The lower arm of a disposal robot swings on two parallel beams; this is the left one. Datum: shoulder axis, z up the beam, x forward, y outward from the inner face.

- A 30 mm shoulder pin is fixed in it. The fork round it is 54.2 mm wide, less 2 mm of bush flange and about 1 mm of shim each side.
- Two elbow cheeks clamp its head from z = 391 up: M10 at x = ±27, z = 410 and 470; 8 mm dowels at x = 0, z = 404 and 478.
- A cross bar with a 16.9 mm spigot, 5 mm long, and an M12 screw meets the inner face at z = 95.
- An actuator loads the cheeks with 10 kN, on a line up to 150 mm from the shoulder axis.
- The arm's cable runs inside from z = 200 to 335 through M16 glands in the inner face. A sensor lead enters the rear edge at z = 358 (M12).
- Outdoors; 40 a year.

The beam is a bearing block, a strut and a cable duct in one, so I mill it from 6061-T6 plate instead of welding it. Bores and dowel holes then keep their places. It is 535 mm long, 90 deep and 47.8 thick, which fits the fork with flanges and shims.

A pocket 62 mm wide and 313 long leaves a 7 mm floor and 14 mm side walls. The floor takes glands and the cross bar's spigot. The walls have room for sixteen M5 threads, and a 4.76 mm ledge lets a cover lie flush. The cover also stiffens the beam in twist.

The actuator's moment is at most 10 kN × 150 mm = 1,500 N m. The open pocket section has a modulus of 42,200 mm³. With the 10 kN pull it sees 42 MPa, and about 52 beside the sensor lead's hole.

Head and foot stay solid for the cheek bolts and the pin. An M8 set screw from the front edge holds the pin.

The part in FreeCAD (millimetres):

```python
"""Left beam."""

import math
import FreeCAD as App
import Part
from FreeCAD import Vector

T5 = 4.76
PITCH = {3: 0.5, 4: 0.7, 5: 0.8, 6: 1, 8: 1.25, 10: 1.5, 12: 1.75}  # ISO 261 coarse
CLEAR = {3: 3.4, 4: 4.5, 5: 5.5, 6: 6.6, 8: 9, 10: 11, 12: 13.5}  # ISO 273 medium
TIGHT = 0.02
BEAM_T = 47.8
BEAM_HALF = 45
BEAM_TOP = 490
BEAM_POCKET, POCKET_R, BEAM_FLOOR, COVER_FROM, COVER_TO = (-31, 65, 31, 378), 12, 7, 50, 390
COVER_SCREWS = [(s * 38, 66 + 44 * k) for s in (-1, 1) for k in range(8)]
CHEEK_SCREWS = [(x, z) for x in (-27, 27) for z in (410, 470)]
CHEEK_DOWELS = [(0, 404), (0, 478)]
CROSS_Z = 95
CROSS_PILOT = 17
BEAM_GLANDS = [(0, 200), (0, 335)]
SENSOR_HOLE = (25, 358)
PIVOT_D = 30
WAY = {"x": Vector(1, 0, 0), "y": Vector(0, 1, 0)}


def holes(shape, axis, start, end, points, d):
    """Cuts round holes between two places on an axis; points are (y, z) or (x, z)."""
    way = WAY[axis] * math.copysign(1, end - start)
    drills = []
    for u, v in points:
        base = Vector(start, u, v) if axis == "x" else Vector(u, start, v)
        drills.append(Part.makeCylinder(d / 2, abs(end - start), base, way))
    return shape.cut(drills)


def tapped(shape, axis, start, end, points, m):
    """Blind threads, with the tap drill two pitches deeper."""
    shape = holes(shape, axis, start, end, points, m)
    return holes(shape, axis, end, end + math.copysign(2 * PITCH[m], end - start), points, round(m - PITCH[m] + 0.01, 1))


CENTRE = [(0, 0)]


def beam(front):
    """The inner face lies on y = 0 and the pocket opens toward +y."""
    ledge = BEAM_T - T5

    low_left, low_right = Vector(-BEAM_HALF, 0, 0), Vector(BEAM_HALF, 0, 0)
    top_right, top_left = Vector(BEAM_HALF, 0, BEAM_TOP), Vector(-BEAM_HALF, 0, BEAM_TOP)
    profile = Part.Wire([
        Part.Arc(low_left, Vector(0, 0, -BEAM_HALF), low_right).toShape(),
        Part.LineSegment(low_right, top_right).toShape(),
        Part.LineSegment(top_right, top_left).toShape(),
        Part.LineSegment(top_left, low_left).toShape(),
    ])
    body = Part.Face(profile).extrude(Vector(0, BEAM_T, 0))
    body = body.makeFillet(3, [e for e in body.Edges if e.BoundBox.YLength > 1 and e.CenterOfMass.z > BEAM_TOP - 1])

    body = body.cut(Part.makeBox(2 * BEAM_HALF, T5, COVER_TO - COVER_FROM, Vector(-BEAM_HALF, ledge, COVER_FROM)))

    x0, z0, x1, z1 = BEAM_POCKET
    pocket = Part.makeBox(x1 - x0, BEAM_T - BEAM_FLOOR, z1 - z0, Vector(x0, BEAM_FLOOR, z0))
    pocket = pocket.makeFillet(POCKET_R, [e for e in pocket.Edges if e.BoundBox.YLength > 1])
    body = body.cut(pocket)

    body = holes(body, "y", 0, BEAM_T, CENTRE, PIVOT_D)
    body = holes(body, "y", 0, BEAM_FLOOR, [(0, CROSS_Z)], CROSS_PILOT)
    body = holes(body, "y", 0, BEAM_T, CHEEK_SCREWS, CLEAR[10])
    body = holes(body, "y", 0, BEAM_T, CHEEK_DOWELS, 8 - TIGHT)
    body = holes(body, "x", front * BEAM_HALF, 0, [(BEAM_T / 2, 0)], 8)  # set screw
    return tapped(body, "y", ledge, ledge - 13, COVER_SCREWS, 5)


left = beam(1)
left = holes(left, "y", 0, BEAM_FLOOR, BEAM_GLANDS, 16)
left = holes(left, "x", -BEAM_HALF, 0, [SENSOR_HOLE], 12)

result = left.removeSplitter()
Part.show(result)
```
